- Carries a heat sink and its power electronics, 18 kg in all, across an inverter housing. It runs in from the rear.
- Datum: sink mounting face y 0, rear positive; mid-width x 0; housing foot z 0.
- Walls 486.2 apart, their tops at z 770. M5 screws enter from outside at y 14, z 520, 630 and 757. Tongues 1.9 thick stand 5 out of each wall, tops at z 560 and 690, rear edges at y 11.
- Sink in front, z 504-740: M6 at x ±78 and ±215, z 530 and 728. Its base is 18 thick; fins stand 117 deep in front of that, and their air leaves upward.
- Three modules behind must touch the sink: centres x 0 and ±150, z 590, 62 wide, 152 long.
- Screws into the sink at each module's x: M5 at ±40, z 705, and at 0, z 728. M4 at (-93.5,607.5)(-56.5,572.5)(56.5,607.5)(93.5,572.5).
- Terminal supports: M5 at ±37 from each module's x, z 757; each takes 45 Nm and a 150 N hand load.
- Cable standoffs, 7.1 shank: (±100,658)(228,505)(228,600).
- 1,500 a year.

The sink has to hang between two walls while the modules touch it directly. A folded channel does both: a web across the housing with three 80 x 164 openings, and a flange at each end for the wall screws. It is 1.9 mm galvanised steel, punched on the turret because the flanges need tapped collars.

I leave 0.4 mm of play at each wall. Slots 4 high in the corners run onto the wall tongues, so the tongues bear the 18 kg before any screw goes in. They don't keep it from tipping: the fins put its centre of mass about 40 mm in front of the web, and 18 x 9.81 x 0.04 = 7 Nm swings the lower edge out to the rear. The carrier must be held until the screws at z 520 are in.

The terminal supports stand at z 757, above the sink's upper edge at 740, where the web has no sink to stiffen it. A 45 Nm torque puts 45 / 0.074 = 608 N on each support screw, and a hand pulls the sheet out of plane as well. So the top edge is folded forward into an 18 mm lip that stiffens it. The supports' nuts are pressed in, as the front of the web can't be reached later.

CAD program (FreeCAD, mm):

```python
"""Sink carrier. Here y = 0 is the housing's front face; the sink's mounting face, y 0 in the brief, lies at y = 149."""

import FreeCAD as App
import Part
from FreeCAD import Vector

T = 1.9
CLEAR = {4: 4.5, 4.8: 5.5, 5: 5.5, 5.5: 6, 6: 6.6, 10: 11}     # screw: its clearance hole
CLINCH = {4: (5.4, 7.9, 2, 0.9), 5: (6.4, 8.7, 2, 0.9), 6: (8.7, 11, 4, 0.9),   # PEM type S: hole, body, height, shank length
          8: (10.5, 12.7, 5.5, 1.4), 10: (14, 17.4, 7.5, 2.2), 12: (17, 20.6, 8.5, 3)}   # M10 keeps 13.5 from an edge, M12 16
COLLAR_H = 1.4
HALF, HEIGHT = 245, 770
INNER = HALF - T
FIT = 0.4                                        # play on each side where one folded piece nests in another
REST_SLOT = 4
FLANGE = 25
TRAY_Y = 28
CAN_L = 130
CAN_POST = 6
CAN_SEAT_H = 2
CAN_Y = TRAY_Y + CAN_SEAT_H
BUS_Y = CAN_Y + CAN_L + CAN_POST                 # the plane of all terminals
MODULE_H = 17
MODULE_Z = 590
PHASES = (-150, 0, 150)
MODULE_HOLES = [(x, z) for x in (-25, 25) for z in (-55, 55)]  # 62 x 122 half-bridge case
SINK_Y, SINK_Z, SINK_BASE = BUS_Y - MODULE_H, (504, 740), 18
CARRIER_Z = (492, HEIGHT - 2 * T)                # above that, a lip stiffens it under the terminal supports
CARRIER_SCREWS, CARRIER_RESTS = [(SINK_Y + 14, z) for z in (520, 630, 757)], [(SINK_Y + 11, z) for z in (560, 690)]
SINK_LOW, SINK_HIGH = ([(x, z) for x in (-215, -78, 78, 215)] for z in (530, 728))
MODULE_SCREWS = [(p + x, MODULE_Z + z) for p in PHASES for x, z in MODULE_HOLES]
ANCHOR_Z = 757
ANCHOR_HOLES = (37, -37)
ANCHOR_SCREWS = [(p + x, ANCHOR_Z) for p in PHASES for x in ANCHOR_HOLES]
BAFFLE_SCREWS = [(p, SINK_HIGH[0][1]) for p in PHASES]
SENSOR_Z = 705
SENSOR_EAR = 40
SENSOR_SCREWS = [(p + s * SENSOR_EAR, SENSOR_Z) for p in PHASES for s in (1, -1)]
RESISTORS, RESISTOR_HOLE = [(-75, MODULE_Z), (75, MODULE_Z)], (18.5, 17.5)
RESISTOR_SCREWS = [(x - s * RESISTOR_HOLE[0], z + s * RESISTOR_HOLE[1]) for x, z in RESISTORS for s in (1, -1)]
SINK_THREADS = {6: SINK_LOW + SINK_HIGH, 5: MODULE_SCREWS + SENSOR_SCREWS + BAFFLE_SCREWS, 4: RESISTOR_SCREWS}
PILLAR_D = 7.1
DUCT_Z = 658
DUCT_SCREWS, CLAMP_SCREWS = [(x, DUCT_Z) for x in (-100, 100)], [(228, z) for z in (600, 505)]


def block(x, y, z):
    size = [abs(b - a) for a, b in (x, y, z)]
    return Part.makeBox(*size, Vector(min(x), min(y), min(z)))


def pins(y, points, d):
    """Cylinders across a plane parallel to the face."""
    return [Part.makeCylinder(d / 2, 8, Vector(x, y - 4, z), Vector(0, 1, 0)) for x, z in points]


def front_rounded(x, y, z, r):
    """A block with its two upright front edges rounded."""
    body = block(x, y, z)
    edges = [e for e in body.Edges
             if abs(e.CenterOfMass.y - min(y)) < 0.01 and abs(e.CenterOfMass.z - sum(z) / 2) < 0.01]
    return body.makeFillet(r, edges)


def top_rounded(x, y, z, r):
    """A block with its upper back edge rounded."""
    body = block(x, y, z)
    edges = [e for e in body.Edges
             if abs(e.CenterOfMass.y - max(y)) < 0.01 and abs(e.CenterOfMass.z - max(z)) < 0.01]
    return body.makeFillet(r, edges)


def channel(y, flange_end, z, screws, rests=()):
    """A web across the housing. Slots in its corners run onto the rests, and its flanges take screws through the sides."""
    side = INNER - FIT
    inside = side - T
    body = front_rounded((-side, side), (y, flange_end), z, 2 * T)
    body = body.cut(front_rounded((-inside, inside), (y + T, flange_end), z, T))

    # Drawn and tapped collars
    for s in (1, -1):
        for sy, sz in screws:
            body = body.fuse(Part.makeCylinder((5 + T) / 2, COLLAR_H, Vector(s * inside, sy, sz), Vector(-s, 0, 0)))
    for sy, sz in screws:
        body = body.cut(Part.makeCylinder(5 / 2, 2 * HALF, Vector(-HALF, sy, sz), Vector(1, 0, 0)))

    for s in (1, -1):
        for end, top in rests:
            body = body.cut(block((s * (INNER - 4 * T), s * INNER), (0, end), (top - REST_SLOT, top)))
    return body


carrier = channel(SINK_Y, SINK_Y + FLANGE, CARRIER_Z, CARRIER_SCREWS, CARRIER_RESTS)

lip_x = (-(INNER - 4 * T), INNER - 4 * T)
lip = top_rounded(lip_x, (SINK_Y - SINK_BASE, SINK_Y + T), (SINK_Z[1], HEIGHT), 2 * T)
lip = lip.cut(top_rounded(lip_x, (SINK_Y - SINK_BASE, SINK_Y), (SINK_Z[1], HEIGHT - T), T))
carrier = carrier.fuse(lip).removeSplitter()

for x in PHASES:
    carrier = carrier.cut(block((x - 40, x + 40), (SINK_Y, BUS_Y), (MODULE_Z - 82, MODULE_Z + 82)))
for d, points in SINK_THREADS.items():
    carrier = carrier.cut(pins(SINK_Y, points, CLEAR[d]))
carrier = carrier.cut(pins(SINK_Y, ANCHOR_SCREWS, CLINCH[5][0]))
carrier = carrier.cut(pins(SINK_Y, DUCT_SCREWS + CLAMP_SCREWS, PILLAR_D))

result = carrier.removeSplitter()
Part.show(result)
```
